An 80 mm fan draws air through the side of a laboratory instrument. The lower half of its inlet is covered by slots in the base; this part covers the upper half and must keep fingers out.

Measure from the fan's centre and its front face. The side wall's outer face is 11.4 mm out, stepping back to 3.9 mm for everything more than 30.5 mm towards the rear. The wall is 3 mm thick and leans in by 1°. The opening runs from the base's rim, 12 mm up, to 40 mm up. It reaches from 44.5 mm rearward to 43 mm forward at the bottom, 42 mm each way at the top, with 5 mm upper corners. The fan's two upper mounting holes, 4.35 mm, are 35.75 mm up and 35.75 mm to each side; nothing else uses them. The case is lowered over the fan afterwards. Yearly need: 1,500.

The two free fan holes and the case that comes down later can hold this piece without a screw. Two pegs, 4.1 mm thick and 3 mm deep, enter the fan's holes, and two tongues reach behind the case wall, so the grille is trapped once the case is on.

It is moulded in ABS V0 and follows the wall's outer face, including the step at the rear, with a gap of 0.3 to 0.4 mm at its sides and top; its bottom edge stands on the base's rim. Slots 3.2 mm wide at 6 mm pitch leave bars of 2.8 mm; a finger doesn't pass. Two rails behind the bars tie them together. They end 0.3 mm from the fan's face, so a hand pressing on the grille is stopped by the fan's frame and fixed struts before the bars bend far. The pegs are cored with 2 mm holes to avoid sink marks, and pegs, rails and tongues carry 0.6° of draft.

The model, in CadQuery:

```python
"""Grille. It is trapped between the fan and the case's wall.

Drawn where it sits in the instrument: x points out through the side wall, y forward and z up.
The fan's front face is at x = 216.1 and its centre at y = 68, z = 62.
"""

import math
import cadquery as cq


def square(pitch, centre=(0, 0)):
    return [(centre[0] + i * pitch / 2, centre[1] + j * pitch / 2) for j in (-1, 1) for i in (-1, 1)]


WALL = 3
DRAFT = 1
HALF, PLINTH_IN = 227.5, 7.5
SEAM = 74
WAVE = [(HALF, 37.5), (135, 36)]  # step between the two tiers, in plan
FAN_X, FAN_Y, FAN_Z, FAN_PITCH = 216.1, 68, 62, 71.5
FAN_HOLES = square(FAN_PITCH, (FAN_Y, FAN_Z))


def side(x):
    """Workplane for sketches in (y, z), which run along +x."""
    return cq.Workplane("YZ", origin=(x, 0, 0))


def block(y0, y1, z0, z1, x0, x1, draft):
    return side(x0).center((y0 + y1) / 2, (z0 + z1) / 2).rect(y1 - y0, z1 - z0).extrude(x1 - x0, taper=draft)


def posts(places, d, x0, x1, draft):
    return side(x0).pushPoints(places).circle(d / 2).extrude(x1 - x0, taper=draft)


def tier(points, d):
    plan = cq.Workplane("XY", origin=(0, 0, SEAM)).polyline(points).close()
    if d:
        plan = plan.offset2D(-d, "intersection")
    return plan.extrude(40, taper=DRAFT)


def form(d):
    """The corner of the case around the grille."""
    inner, back = WAVE[1][0], 130
    upper = tier([WAVE[1], WAVE[0], (HALF, back), (inner, back)], d)
    plinth = HALF - PLINTH_IN
    lower = tier([(inner, 0), (plinth, 0), (plinth, back), (inner, back)], d)
    return upper.union(lower)


GRILLE = [(23.5, SEAM - 1), (111, SEAM - 1), (110, 102), (26, 102)]
GRILLE_TONGUES, TONGUE_X = [(107.8, 114.5, 80, 92), (42.5, 50, 99.2, 106)], HALF - WALL - 0.9


def grille_seat(grow, draft):
    outline = cq.Wire.makePolygon([cq.Vector(210, y, z) for y, z in GRILLE], close=True)
    face = cq.Face.makeFromWires(outline)
    face = face.fillet2D(5, [v for v in face.Vertices() if v.Z > 100])
    return side(210).add(face.outerWire()).toPending().offset2D(grow).extrude(30, taper=draft)


def grille_slots(start, depth=5, draft=0.6):
    """Slots that widen towards the outside, under a round outline."""
    flare = depth * math.tan(math.radians(draft))
    front = start + depth
    bars = (
        side(front)
        .center(FAN_Y + 5, FAN_Z)
        .rarray(6, 1, 11, 1)
        .rect(3.2 + 2 * flare, 90 + 2 * flare)
        .extrude(-depth, taper=draft)
    )
    outline = side(front).center(FAN_Y + 2, FAN_Z).circle(38 + flare).extrude(-depth, taper=draft)
    return bars.intersect(outline)


grille = form(0).cut(form(WALL))
for tongue in GRILLE_TONGUES:
    grille = grille.union(block(*tongue, HALF - 2, TONGUE_X - 2, 0.6))
grille = grille.intersect(grille_seat(-0.2, 0.6))
for y0, y1, z in ((39, 108, SEAM + 0.3), (52, 102, 99.2)):  # rails behind the bars
    grille = grille.union(block(y0, y1, z, z + 2.2, HALF - 2, FAN_X + 0.3, 0.6))
grille = grille.cut(grille_slots(TONGUE_X))
for y0, y1, z0, z1 in GRILLE_TONGUES:
    grille = grille.union(block(y0 + 0.5, y1 - 0.5, z0 + 0.5, z1 - 0.5, TONGUE_X, TONGUE_X - 2, 0.6))
grille = grille.union(posts(FAN_HOLES[3:], 6, HALF - 2, FAN_X, 0.6))
grille = grille.union(posts(FAN_HOLES[2:], 4.1, FAN_X + 2, FAN_X - 3, 0.6))  # pegs in the fan's upper holes
for at, root in zip(FAN_HOLES[2:], (FAN_X + 1, HALF - WALL)):
    grille = grille.cut(posts([at], 2, FAN_X - 3, root, DRAFT))

result = grille
```
